A screw cap closes the filling hole of a water tank, and the thin lid needs something for it to screw into. Heights are from the lid's upper face.

- Lid: 1.2 mm brass sheet with a 66.1 mm round opening.
- Cap: outside thread M60 × 2 on a skirt that reaches 11.4 mm below the lid's face when closed.
- The cap's flat sponge gasket, 60 mm inside and 72 mm outside, must lie flat across collar and lid.
- A can with a 50 mm spout must fill through it.
- Tightened by hand, opened often, always damp. The joint to the lid must be watertight.
- Needed: 1,500 a year.

The gasket reaches beyond the opening, so nothing may stand above the lid. The collar's 66 mm neck is therefore exactly as high as the lid is thick, 1.2 mm, and ends flush. The gasket then covers the soldered joint as well.

Below the lid the collar widens to 75 mm. This shoulder laps 4.5 mm under the sheet all round, about 1,000 mm² of solder, and takes the pull of the cap's thread.

The collar is 10 mm deep, five pitches of M60 × 2, enough for a cap closed by hand. The thread leaves about 58 mm clear for the spout. Free-cutting brass suits the lid's solder and the damp. Hollow bar saves boring out the middle, and thread and outside are turned in one chucking, so they run true to each other.

CAD program (CadQuery, mm):

```python
"""Fill collar."""

import cadquery as cq

THICK = 1.2
COLLAR_H, COLLAR_WALL, COLLAR_LAP = 10, 3, 4.5
CAP_THREAD = 60
COLLAR_D = CAP_THREAD + 2 * COLLAR_WALL

ring = (
    cq.Workplane("XY")
    .workplane(offset=-COLLAR_H)
    .circle(COLLAR_D / 2 + COLLAR_LAP)
    .extrude(COLLAR_H - THICK)
    .faces(">Z")
    .workplane()
    .circle(COLLAR_D / 2)
    .extrude(THICK)
    .faces(">Z")
    .workplane()
    .hole(CAP_THREAD)
)

result = ring
```
